The drive of our rover arm's elbow stands open on one face of a link, and its motor has a spinning outer bell. Cover it. Heights are from the link's face, and x points from the elbow's axis toward the shoulder.

- Drive flanges: 107 mm diameter, up to 27.5 mm, with screw heads up to 32 mm.
- Motor: 90 mm diameter, from 45 to 73 mm.
- Motor plug: at x up to 63 mm, 20 mm wide, at height 54.5. Its 6 mm cable leaves along x through a split grommet, and the loose plug, 14 x 9 mm at the far end, must pass the same hole.
- The link has M4 threads at x = 52, y = ±36.
- A tube on the link, 20 mm high, begins at x = 70.

The arm carries this weight at 0.6 m from its shoulder, so every gram counts. Two covers a year, used outdoors.

Weight at the elbow loads the shoulder, so the walls are only 1.8 mm. Sintered PA12 allows that without a mould, and a closed pot of 78 mm depth prints in one piece.

The pot is 111 mm round. Inside, 107.4 mm just passes over the reducer's flange, which also centres it. Its floor leaves 3.2 mm to the spinning bell.

Making the whole pot wide enough for the plug would take it to about 132 mm across and add weight. Instead a nose 32 mm wide reaches out to 66 mm, which covers the plug and stays 4 mm short of the tube. The cable's hole is in the nose's end, straight in line with the plug, and is 18 mm wide for the loose connector.

Two ears, 4 mm thick, stand on either side of the nose and take the M4 screws.

CAD program (CadQuery, mm):

```python
"""Elbow cover. Stands on the lower link's far face at z = 0, round the reducer and the motor; its nose clears the plug."""

import math
import cadquery as cq

PLUG_WAY = 18  # passes the cable's loose plug of 14 x 9; the grommet is split, and goes in after the cable
BIG_FLANGE = 20  # strain wave unit, size 25
ELBOW_MOTOR_LENGTH = 28
ADAPTER_L = 25
SOCKET_Z = -9.5
ELBOW_COVER_D, ELBOW_COVER_WALL, ELBOW_NOSE, ELBOW_EARS = 111, 1.8, (66, 16), [(52, -36), (52, 36)]
CLEAR = {3: 3.4, 4: 4.5, 5: 5.5, 6: 6.6, 8: 9}  # ISO 273, medium

ELBOW_COVER_DEEP, ELBOW_PLUG_Z = BIG_FLANGE + ADAPTER_L + ELBOW_MOTOR_LENGTH + 5, BIG_FLANGE + ADAPTER_L - SOCKET_Z


def elbow_cover_shape(inset, deep):
    reach, half = (size - inset for size in ELBOW_NOSE)
    nose = (
        cq.Workplane("XY")
        .box(reach, 2 * half, deep, centered=(False, True, False))
        .edges("|Z")
        .fillet(3.5 - inset)
    )
    return cq.Workplane("XY").circle(ELBOW_COVER_D / 2 - inset).extrude(deep).union(nose)


cover = elbow_cover_shape(0, ELBOW_COVER_DEEP)
for x, y in ELBOW_EARS:
    ear = (
        cq.Workplane("XY")
        .center(0.9 * x, 0.9 * y)
        .slot2D(0.2 * math.hypot(x, y) + 12, 12, math.degrees(math.atan2(y, x)))
        .extrude(4)
    )
    cover = cover.union(ear)
cover = cover.cut(elbow_cover_shape(ELBOW_COVER_WALL, ELBOW_COVER_DEEP - ELBOW_COVER_WALL))

ear_holes = cq.Workplane("XY").pushPoints(ELBOW_EARS).circle(CLEAR[4] / 2).extrude(4)
plug_hole = (
    cq.Workplane("YZ", origin=(ELBOW_NOSE[0], 0, ELBOW_PLUG_Z))
    .circle(PLUG_WAY / 2)
    .extrude(-ELBOW_COVER_WALL)
)

result = cover.cut(ear_holes).cut(plug_hole)
```
